- Closes the end of a conveyor deck and hides a cable; one piece serves both ends.
- Datum: midway between its two M3 threads, on the side plate's outer face; x sideways, y up, z outward.
- Threads: M3 at (±135, 0).
- Plate window to hide: 236 x 22, centred at (0, 6.5).
- Deck screws: M4 cap heads, 7 across, at (±100, −27.5). They must be reachable with the cover on.
- Crossbar screws, under the cover: six M5 cap heads, 8.5 across and 5 high, at x ±10, ±119 and ±139, all at y 27.8.
- Socket, at one end only: 13.5 wide, from z 3 to 11, centred at x 62. It rises from below to y −35.5, and its plug to y −23.5. Its flange lies on the skin, 17.5 wide, from z 2.25 to 11.75, and rises to y −38.7.
- Cable: 5 mm, from the window at z 7 down to the plug.
- Limits: skin below at y −39.5, belt above at y 40.5.
- Knocks from parcels; no other load.
- 800 a year.

One shape for both ends brings 800 a year to a single tool, enough for a simple two-plate mould. ABS takes the knocks.

The cover is a shallow box, 300 x 77 x 16 mm, open towards the plate. It covers the window and leaves 1 mm over the skin and 2 under the belt. Walls are 2.5 mm with 1° of draft, and 13.5 mm of depth inside clears the cable.

The M3 screws sit in wells 6.4 mm across with a 2.5 mm floor against the plate, so tightening them doesn't bow the face. Two more wells, 8 mm across, are open right through: a key and the 7 mm deck screws pass without removing the cover. All wells widen outward to release.

A notch in the lower wall goes over the socket. It is 21 mm wide at the open edge and 13 deep, with flanks at 3°, so the core can form it and shut against the cavity without a slide. It clears the socket's 17.5 mm flange by at least 1.1 mm. With a notch narrower than the flange, the cover's lower edge would pass only 0.2 mm above the flange, and the play of the M3 screws can use that up.

The model, in build123d:

```python
"""Deck cover. A shallow box, open toward the side plate at z = 0."""

from build123d import *

CLEAR = {2.5: 2.9, 3: 3.4, 4: 4.5, 5: 5.5, 6: 6.6}
COVER_W, COVER_H, COVER_D, COVER_Z = 300, 77, 16, 169.5
COVER_WALL, COVER_R, COVER_DRAFT = 2.5, 3, 1
COVER_SCREW_Y, WELL_D, WELL_WALL, WELL_FLOOR = 135, 6.4, 1.8, 2.5
RISER_SCREW_Y, RISER_SCREW_Z, ACCESS_D = (-100, 100), 142, 8  # the deck's screws, and their open wells in the covers
DROP_Y = 62
DROP_SOCKET = (8, 13.5)
COVER_NOTCH = (DROP_SOCKET[1] + 7.5, 13, 87)  # width, depth and flank angle of the cover's notch for the socket and its flange
UP = (Align.CENTER, Align.CENTER, Align.MIN)
COVER_WELLS = [(side * COVER_SCREW_Y, 0) for side in (1, -1)]
COVER_ACCESS = [(y, RISER_SCREW_Z - COVER_Z) for y in RISER_SCREW_Y]


def cover_skin():
    """The deck cover's outside, with the wells for its own screws and the open ones for the deck's."""
    with BuildPart() as skin:
        with BuildSketch():
            RectangleRounded(COVER_W, COVER_H, COVER_R + 1)
        extrude(amount=COVER_D, taper=COVER_DRAFT)
        fillet(skin.edges().group_by(Axis.Z)[-1], 1.5)
        with Locations(*[(x, y, WELL_FLOOR) for x, y in COVER_WELLS]):
            Cone(WELL_D / 2, WELL_D / 2 + 0.3, COVER_D - WELL_FLOOR, align=UP, mode=Mode.SUBTRACT)
        with Locations(*COVER_ACCESS):
            Cone(ACCESS_D / 2, ACCESS_D / 2 + 0.3, COVER_D, align=UP, mode=Mode.SUBTRACT)
    return skin.part


inner = COVER_D - COVER_WALL
with BuildPart() as cover:
    add(cover_skin())
    with BuildSketch():
        RectangleRounded(COVER_W - 2 * COVER_WALL, COVER_H - 2 * COVER_WALL, COVER_R + 1 - COVER_WALL)
    extrude(amount=inner, taper=COVER_DRAFT, mode=Mode.SUBTRACT)
    for d, places in ((WELL_D, COVER_WELLS), (ACCESS_D, COVER_ACCESS)):
        with Locations(*places):
            Cone(d / 2 + WELL_WALL, d / 2 + WELL_WALL + 0.3, inner, align=UP)
    with Locations(*COVER_WELLS):
        Cylinder(CLEAR[3] / 2, WELL_FLOOR, align=UP, mode=Mode.SUBTRACT)
    add(cover_skin(), mode=Mode.INTERSECT)
    fillet(cover.edges().filter_by_position(Axis.Z, inner - 0.01, inner + 0.01), 0.8)
    with BuildSketch(Plane.XZ.offset(COVER_H / 2 - COVER_WALL - 1)):  # notch for the deck's socket
        with Locations((DROP_Y, 0)):
            Trapezoid(*COVER_NOTCH, align=(Align.CENTER, Align.MIN))
    extrude(amount=COVER_WALL + 1, mode=Mode.SUBTRACT)

result = cover.part
```
